Air valves, a charger and their wiring stand on a sloping steel deck and need a cover against knocks, dust and splashes. Measure s down the slope from the deck's upper end, x to the right from the deck's centreline and height from its surface. The units lie between s = 90 and 500 and within 92 mm of the centreline, with leads up to 190 mm high. Steel sides, 192 mm apart and 4 mm thick, already close the lowest 58 mm, down to about s = 350, and taper off by s = 385. Hoses pass the upper end through a frame 96 mm wide and 120 mm high centred on x = 24, others leave at the lower end, and a 9 mm lead leaves on the right near s = 410, about 35 mm high; the cover must lift off without undoing them. A 63 mm gauge, a lamp and a charging socket, all with 22 mm necks, must face right. Ejectors near s = 458 on the left blow off inside. The charger runs on 230 V. Quantity: 40 a year.

At 40 a year this is laser-cut and folded sheet, with no tool to pay for. One blank of 1.5 mm mild steel makes the top, two sides and two ends with feet, 200 mm wide and 200 mm high. Down to s = 356 the sides stop 60 mm above the deck, just over the steel already there. If they did so all the way, a gap up to 60 mm high and about 150 mm long would stay open on each side, too much with mains inside. So they reach down to 5 mm above the deck below that, 2 mm clear of the steel's tapered end. Sides and ends that stopped short of each other for folding would leave the four upright corners open by 6 mm, so they run on until they meet and are welded shut. The weld also fills the 4.5 mm hole that the folds leave at each upper corner. Between the steel sides the ends are 188 mm wide, which leaves 2 mm on each side.

The lead on the right crosses the side aslant, through a notch 30 mm wide and 50 mm high, open below and edged with rubber strip. Notch and lower hose way would let dust and splashes in, so 3 mm rubber flaps hang inside them on blind rivets, in 3.3 mm holes. They are slit from below for the lead and the hoses, and the cover still lifts off. A folded hood is welded over the air slots on the left, 15 mm deep and open only towards the deck, so that air gets out and splashes stay out. The cover isn't sealed: the flaps' slits, the 5 mm under the sides and the 2 mm along the steel remain its weak spots against dust and splashes.

Both ends have a 96 x 120 mm opening that runs out through the foot, so the cover drops over the hoses and lifts off again. Four screws hold what is left of the feet. The right side has three 22.3 mm holes, at s = 223, 396 and 466, which leave room for the gauge's dial. Three 90 x 12 mm slots on the left let the ejectors' air out, and the top stays closed against splashes. A 4.5 mm hole in the lower end takes an earth bolt, because mains voltage runs inside.

CAD program (CadQuery, mm):

```python
"""Valve cover."""

import cadquery as cq

SHEET = 1.5
SHEET_BEND = 2
COVER_X, COVER_S0, COVER_S1, COVER_H, COVER_SIDE, COVER_FOOT = 100, 80, 505, 200, 140, 24  # s runs down the sloping deck
COVER_SCREWS = [(x, s) for s in (COVER_S0 - 14, COVER_S1 + 14) for x in (-82, 82)]
HOSE_WAY = (24, 96, 120)
COVER_EARTH = (20, 160)
COVER_GAP, STEEL_TAPER = 5, (356, 387)  # the sides' lower edge comes down to the gap between these two s, clear of the steel
LEAD_NOTCH = (412, 30, 50)  # in the right side: s, width and height
AIR_HOOD = (15, 104, 95, 85)  # over the air slots: depth, length, height and lower edge
RIVET_HOLE = 3.3  # for the rubber flaps in the lower hose way and behind the notch
PANEL_HOLE, PANEL_N, PANEL_S = 22.3, 135, (223, 396, 466)  # IEC 60947-5-1 panel holes: gauge, lamp, charging socket

corner = SHEET + SHEET_BEND + 1
low, high = COVER_S0 - COVER_FOOT - SHEET, COVER_S1 + COVER_FOOT + SHEET
middle = (COVER_S0 + COVER_S1) / 2
length = COVER_S1 - COVER_S0


def folded(width, height, radius):
    """A block under the top, as long as the folded sides, with its upper long edges rounded."""
    return (
        cq.Workplane("XY", origin=(0, middle, COVER_H - COVER_SIDE))
        .box(width, length - 2 * corner, height, centered=(True, True, False))
        .edges("|Y and >Z")
        .fillet(radius)
    )


sides = folded(2 * COVER_X, COVER_SIDE, SHEET_BEND + SHEET).cut(
    folded(2 * (COVER_X - SHEET), COVER_SIDE - SHEET, SHEET_BEND)
)

section = [
    (high, SHEET),
    (COVER_S1, SHEET),
    (COVER_S1, COVER_H),
    (COVER_S0, COVER_H),
    (COVER_S0, SHEET),
    (low, SHEET),
    (low, 0),
    (COVER_S0 + SHEET, 0),
    (COVER_S0 + SHEET, COVER_H - SHEET),
    (COVER_S1 - SHEET, COVER_H - SHEET),
    (COVER_S1 - SHEET, 0),
    (high, 0),
]
ends = cq.Workplane("YZ").polyline(section).close().extrude(COVER_X - corner, both=True)
# the inner side of each bend, then the outer
ends = (
    ends.edges("|X")
    .filter(lambda e: COVER_S0 - 1 < e.Center().y < COVER_S1 + 1 and 1 < e.Center().z < COVER_H - 1)
    .fillet(SHEET_BEND)
)
ends = (
    ends.edges("|X")
    .filter(lambda e: COVER_S0 - 1 < e.Center().y < COVER_S1 + 1 and not 1 < e.Center().z < COVER_H - 1)
    .fillet(SHEET_BEND + SHEET)
)

# below the folds, sides and ends run on until they meet, and are welded
walls = (
    cq.Workplane("XY", origin=(0, middle, COVER_GAP))
    .rect(2 * COVER_X, length)
    .rect(2 * (COVER_X - SHEET), length - 2 * SHEET)
    .extrude(COVER_H - corner - COVER_GAP)
)

# the weld fills the hole between the folds at each upper corner
welds = (
    cq.Workplane("XY", origin=(0, middle, COVER_H - 3.2))
    .rarray(2 * (COVER_X - 3.2), length - 2 * 3.2, 2, 2)
    .box(4, 4, 4)
)
cover = sides.union(ends).union(walls).union(welds)

under = [
    (low, 0),
    (high, 0),
    (high, COVER_GAP),
    (STEEL_TAPER[1], COVER_GAP),
    (STEEL_TAPER[0], COVER_H - COVER_SIDE),
    (low, COVER_H - COVER_SIDE),
]
for x in (-COVER_X, COVER_X - corner - SHEET):  # room for the steel sides
    cover = cover.cut(cq.Workplane("YZ", origin=(x, 0, 0)).polyline(under).close().extrude(corner + SHEET))

# the lead's notch, open below
cover = cover.cut(
    cq.Workplane("YZ", origin=(COVER_X - SHEET, LEAD_NOTCH[0], 0))
    .rect(LEAD_NOTCH[1], 2 * LEAD_NOTCH[2])
    .extrude(SHEET)
    .edges("|X")
    .fillet(5)
)

# the air slots' hood, open towards the deck
for wall in (0, SHEET):
    depth = AIR_HOOD[0] - wall
    block = cq.Workplane("XY", origin=(-COVER_X - depth / 2, COVER_S1 - 70, AIR_HOOD[3])).box(
        depth, AIR_HOOD[1] - 2 * wall, AIR_HOOD[2] - wall, centered=(True, True, False)
    )
    cover = cover.cut(block) if wall else cover.union(block)

lower_end = cq.Workplane("XZ", origin=(0, COVER_S1, 0))
right_side = cq.Workplane("YZ", origin=(COVER_X, 0, 0))
cover = (
    cover.cut(
        lower_end.pushPoints([(HOSE_WAY[0] + k * 38, HOSE_WAY[2] + 10) for k in (-1, 0, 1)])
        .circle(RIVET_HOLE / 2)
        .extrude(SHEET)
    )
    .cut(
        right_side.pushPoints([(LEAD_NOTCH[0] + k * 10, LEAD_NOTCH[2] + 10) for k in (-1, 1)])
        .circle(RIVET_HOLE / 2)
        .extrude(-SHEET)
    )
    .cut(cq.Workplane("XY").pushPoints(COVER_SCREWS).circle(5 / 2).extrude(SHEET))
    .cut(lower_end.pushPoints([COVER_EARTH]).circle(4.5 / 2).extrude(SHEET))
    .cut(right_side.pushPoints([(s, PANEL_N) for s in PANEL_S]).circle(PANEL_HOLE / 2).extrude(-SHEET))
)

# the air slots
cover = cover.cut(
    cq.Workplane("YZ", origin=(-COVER_X, COVER_S1 - 70, PANEL_N))
    .pushPoints([(0, -28), (0, 0), (0, 28)])
    .slot2D(90, 12)
    .extrude(SHEET)
)

# hose ways through both ends, open below so that the cover lifts off over the hoses
cover = cover.cut(
    cq.Workplane("XZ", origin=(HOSE_WAY[0], 0, 0))
    .rect(HOSE_WAY[1], 2 * HOSE_WAY[2])
    .extrude(-high)
    .edges("|Y")
    .fillet(12)
)

result = cover
```
